- Innermost piece of a holder that grips one end of a muscle bundle. Five pieces on a film ribbon lie flat, then are rolled round this one on a slim glass stick.
- Datum: the centre of the rolled block, which is 8 mm long and 9.5 mm square.
- Round it stand four plates, 1 mm thick, with their outer faces 4.75 mm from the centre.
- On their inner faces lie anchors 1 mm thick, each on a 1 mm long peg. The core must keep every peg in its hole.
- The core is first in the chain. It meets the bottom plate in a square folded corner, 2.4 mm to the near side and 4.75 mm down. The film folds there at 0.3 mm radius.
- A rod, 1.315 mm thick here, crosses from near to far at mid-height, 2.5 mm from mid-length. It lies toward one end in half the blocks and toward the other in the rest.
- The bundle pulls 10 mN at most. Wet, beside living cells.
- 50 a year.

Keeping the pegs in place without glue beside living tissue is the main task. The core does it by filling the middle of the roll. It is a U-shaped channel, 4.6 mm wide and 4.8 mm deep, which leaves 1.35 to 1.45 mm to the plates. An anchor 1 mm thick can then lift by 0.45 mm at most, and its peg is 1 mm long.

The channel is 2.6 mm wide inside and takes the glass stick for rolling. Its walls are 1 mm thick.

The back of the U runs on down to the corner with the bottom plate. There its edge is set back 0.3 mm for the film's fold and mitred at 45°, so the two pieces close square.

Two holes, 2.5 mm either side of mid-length, let one part serve both ends of a bundle. They are reamed to 1.5 mm, so the rod passes with 0.185 mm of play and grips elsewhere. Resin printing forms channel and mitre together. Bare resin can poison the cells, so the print is washed, fully cured and reamed, then sealed all over with 2 µm of parylene C.

The part in CadQuery (millimetres):

```python
"""Holder core.

The origin is on the outer face of the back, 2.4 mm to the near side of the rolled block's centre.
x runs along the block, +y points down in it and +z to its far side.
"""

import cadquery as cq

DRILL_STOCK = 0.02  # drilled and reamed holes are printed so much smaller
BLOCK, BLOCK_L, PLATE_T = 9.5, 8, 1
FOLD_R = 0.3  # leaves 0.47 between the segments of the flat sheet
CORE_W = 4.6
CORE_DEPTH = 4.8
ROD_X = 2.5
NEAR_HOLE_D = 1.5

# A plate, mitred at the edge where the sheet folds
plate = (
    cq.Workplane("YZ")
    .polyline([
        (-CORE_W / 2, 0),
        (BLOCK / 2 - FOLD_R, 0),
        (BLOCK / 2 - FOLD_R, FOLD_R),
        (BLOCK / 2 - PLATE_T, PLATE_T),
        (-CORE_W / 2, PLATE_T),
    ])
    .close()
    .extrude(BLOCK_L / 2, both=True)
    .copyWorkplane(cq.Workplane("XY", origin=(0, 0, PLATE_T)))
    .pushPoints([(-ROD_X, 0), (ROD_X, 0)])
    .hole(NEAR_HOLE_D - DRILL_STOCK, PLATE_T)
)

# The channel takes the glass stick that the sheet is rolled on, and keeps the anchors on their pegs
channel = (
    cq.Workplane("XY", origin=(0, 0, PLATE_T))
    .pushPoints([(0, way * (CORE_W - PLATE_T) / 2) for way in (-1, 1)])
    .box(BLOCK_L, PLATE_T, CORE_DEPTH - PLATE_T, centered=(True, True, False))
)

result = plate.union(channel)
```
